Between a robot's torch cable and its bent torch neck, this live connector passes 350 A at 60% duty, shielding gas and a Ø4 mm wire liner. It sits in an insulating body with a Ø22 mm bore, whose mouth is the datum and opens as a 15° cone over 6 mm; a nut with a 19 mm hole draws it in, and a 3 mm keyway, 12.5 mm deep and reaching 13.7 mm from the axis, must fix its angle. From below, an 11 mm copper tube ends 8 mm above the datum and its 14 mm steel jacket 2 mm above; both are soldered in. From above comes the cable's nipple, M14 x 1 x 10 mm with a 12.8 mm nose, its shoulder at 48 mm and its end at 28 mm. A knock of 130 N may strike 250 mm away; 500 a year.

Play here would be magnified at the tip, so the plug centres on a cone: the nut presses a collar upward until the 15° faces meet. A reamed hole 10 mm up takes a 3 mm key pin that stands out 1.5 mm and sets the angle.

C360 brass turns well, takes silver solder and conducts enough. Round the nipple's thread, the narrowest section on the current's way to the copper tube, about 225 mm² remains, so 350 A means 1.6 A/mm².

The lower bore is stepped, 14.1 mm for the jacket and 11.1 for the tube, which leaves a solder gap and stops both at the right depth. Below the collar an 18 mm nose lengthens the grip on the jacket to 12 mm, where the knock bends it. A 7 mm way leads gas round the liner. At the top is the M14 x 1 thread, and an M4 set screw bears on the nipple's nose so that it can't work loose.

The model, in build123d:

```python
"""Neck plug."""

import math
from collections import namedtuple
from build123d import *

UP = (0, 0, 1)
LEFT = (0, 1, 0)
FRONT = (1, 0, 0)
BACK = (-1, 0, 0)
Hub = namedtuple("Hub", "u v r")
Seat = namedtuple("Seat", "name on d height rough keep fit", defaults=(0, 0, False))
Flat = namedtuple("Flat", "name on long wide height corner", defaults=(8,))
Holes = namedtuple("Holes", "name on spots d depth kind sink way", defaults=("clear", None, 0))
PITCH = {2.5: 0.45, 3: 0.5, 4: 0.7, 5: 0.8, 6: 1, 8: 1.25, 10: 1.5, 12: 1.75}
LEAD_IN = 0.6
STOCK = 2.5  # how far the cut of a fitted seat runs on past its lead-in
DRAFT = 1.5


def face(way, x=0, y=0, z=0):
    """The plane through a point that looks along way."""
    return Plane(origin=(x, y, z), x_dir=LEFT if way[0] else FRONT, z_dir=way)


def block(u0, u1, v0, v1, r):
    return [(u1, v1, r), (u0, v1, r), (u0, v0, r), (u1, v0, r)]


def lean(height, angle=DRAFT):
    return abs(height) * math.tan(math.radians(angle))


def outline(shape, inset=0, least=1):
    """A closed wire, anticlockwise through corners (u, v, radius) and round hubs, moved inward by inset."""
    if len(shape) == 1:
        return Wire.make_circle(shape[0].r - inset, face(UP, shape[0].u, shape[0].v))
    nodes = [(Vector(n[0], n[1]), n.r if isinstance(n, Hub) else 0) for n in shape]
    sides = []
    for (a, ra), (b, rb) in zip(nodes, nodes[1:] + nodes[:1]):
        normal = math.atan2((b - a).Y, (b - a).X) - math.acos((ra - rb) / (b - a).length)
        sides.append((normal, a.X * math.cos(normal) + a.Y * math.sin(normal) + ra - inset))
    bends = []
    for node, (a, da), (b, db) in zip(shape, sides[-1:] + sides[:-1], sides):
        turn = (b - a) % math.tau
        if isinstance(node, Hub):
            u, v, r, turn = node.u, node.v, node.r - inset, turn - math.tau * (node.r < 0)
        else:
            turn -= math.tau * (turn > math.pi)
            r = math.copysign(node[2] and max(node[2] - math.copysign(1, turn) * inset, least if turn > 0 else 1), turn)
            u = ((da - r) * math.sin(b) - (db - r) * math.sin(a)) / math.sin(turn)
            v = ((db - r) * math.cos(a) - (da - r) * math.cos(b)) / math.sin(turn)
        bends.append([Vector(u + r * math.cos(t), v + r * math.sin(t)) for t in (a, a + turn / 2, a + turn)])
    edges = []
    for bend, following in zip(bends, bends[1:] + bends[:1]):
        if (bend[0] - bend[2]).length > 1e-6:
            edges.append(Edge.make_three_point_arc(*bend))
        edges.append(Edge.make_line(bend[2], following[0]))
    return Wire(edges)


def prism(shape, on, height, inset=0):
    return Solid.extrude(on * Face(outline(shape, inset)), on.z_dir * height)


def turned(profile, on=Plane.XY):
    """A solid of revolution about the plane's normal, from corners (r, z) or (r, z, radius)."""
    section = Face(outline([(*p, 0)[:3] for p in profile]) if any(len(p) > 2 for p in profile) else Wire.make_polygon(profile))
    return Solid.revolve(Plane.XZ * section, 360, Axis.Z).moved(on.location)


def pilot_drill(holes):
    """Diameter and depth of the drill that goes before a reamer or a tap."""
    if holes.kind == "reamed":
        return holes.d - 0.2, holes.depth + 1
    return holes.d - PITCH[holes.d], max(holes.depth + 3 * PITCH[holes.d], holes.way)


def machine(features):
    """Cuts seats, flats and holes out of the part that is being built."""
    for f in features:
        if isinstance(f, Seat):
            r, k, c = f.d / 2, f.keep / 2, LEAD_IN
            mouth = [(r, f.height - c), (r + c, f.height), (r + c, f.height + STOCK)] if f.fit else [(r, f.height)]
            add(turned([(k, 0), (r, 0), *mouth, (k, mouth[-1][1])], f.on), mode=Mode.SUBTRACT)
        elif isinstance(f, Flat):
            add(prism(block(-f.long / 2, f.long / 2, -f.wide / 2, f.wide / 2, f.corner), f.on, f.height), mode=Mode.SUBTRACT)
        else:
            steps = [*([f.sink] if f.sink else []), (f.d, f.depth), *([pilot_drill(f)] if f.kind in ("tapped", "reamed") else [])]
            wall = [p for (d, depth), top in zip(steps, [0] + [s[1] for s in steps]) for p in ((d / 2, -top), (d / 2, -depth))]
            with Locations(f.on), Locations(*f.spots):
                add(turned([(0, 0), *wall, (0, wall[-1][1])]), mode=Mode.SUBTRACT)


Round = namedtuple("Round", "outside bore holes threads", defaults=((), ()))
PLUG_D = 22
COLLAR = 4
CONE_ANGLE, CONE_LENGTH = 15, 6  # the nut drives the plug's cone into the body's, which takes up all play
CONE_R = PLUG_D / 2 + lean(CONE_LENGTH, CONE_ANGLE)
TORCH_TUBE = 11
JACKET_D = 14
LAP, JACKET_SHORT, PLUG_NOSE, PLUG_NOSE_LOW = 12, 6, 18, -10
PLUG_LENGTH = 48
PLUG_WAY = 7
NIPPLE_THREAD = (14, 1, 10)
NIPPLE_REACH = 20
KEY_PIN = (3, 6)
KEY_OUT = 1.5
NIPPLE_NOSE = NIPPLE_THREAD[0] - NIPPLE_THREAD[1]
KEY_PIN_HOLE = Holes("key pin", face(FRONT, PLUG_D / 2, 0, 10), [(0, 0)], KEY_PIN[0], KEY_PIN[1] - KEY_OUT, "reamed")
NIPPLE_SET_HOLE = Holes("set screw", face(BACK, -PLUG_D / 2, 0, PLUG_LENGTH - 15.5), [(0, 0)], 4, 5, "tapped through")
NECK_PLUG = Round([(PLUG_NOSE / 2, PLUG_NOSE_LOW), (PLUG_NOSE / 2, -COLLAR), (CONE_R + lean(1, CONE_ANGLE), -COLLAR), (CONE_R + lean(1, CONE_ANGLE), -1),
                   (PLUG_D / 2 - 0.02, CONE_LENGTH + lean(0.02, 90 - CONE_ANGLE)), (PLUG_D / 2 - 0.02, PLUG_LENGTH - 0.5), (PLUG_D / 2 - 0.52, PLUG_LENGTH)],
                  [(JACKET_D / 2 + 0.05, PLUG_NOSE_LOW), (JACKET_D / 2 + 0.05, LAP - COLLAR - JACKET_SHORT), (TORCH_TUBE / 2 + 0.05, LAP - COLLAR - JACKET_SHORT),
                   (TORCH_TUBE / 2 + 0.05, LAP - COLLAR), (PLUG_WAY / 2, LAP - COLLAR), (PLUG_WAY / 2, PLUG_LENGTH - NIPPLE_REACH - 1),
                   (NIPPLE_NOSE / 2, PLUG_LENGTH - NIPPLE_REACH - 1), (NIPPLE_NOSE / 2, PLUG_LENGTH - NIPPLE_THREAD[2] - 2), (NIPPLE_THREAD[0] / 2, PLUG_LENGTH - NIPPLE_THREAD[2] - 2),
                   (NIPPLE_THREAD[0] / 2, PLUG_LENGTH)],
                  [KEY_PIN_HOLE, NIPPLE_SET_HOLE], [(False, *NIPPLE_THREAD[:2], PLUG_LENGTH, PLUG_LENGTH - NIPPLE_THREAD[2] - 2)])
sizes = NECK_PLUG

with BuildPart() as part:
    with BuildSketch(Plane.XZ):
        Polygon(*sizes.outside, *reversed(sizes.bore), align=None)
    revolve(axis=Axis.Z)
    machine(sizes.holes)

result = part.part
```
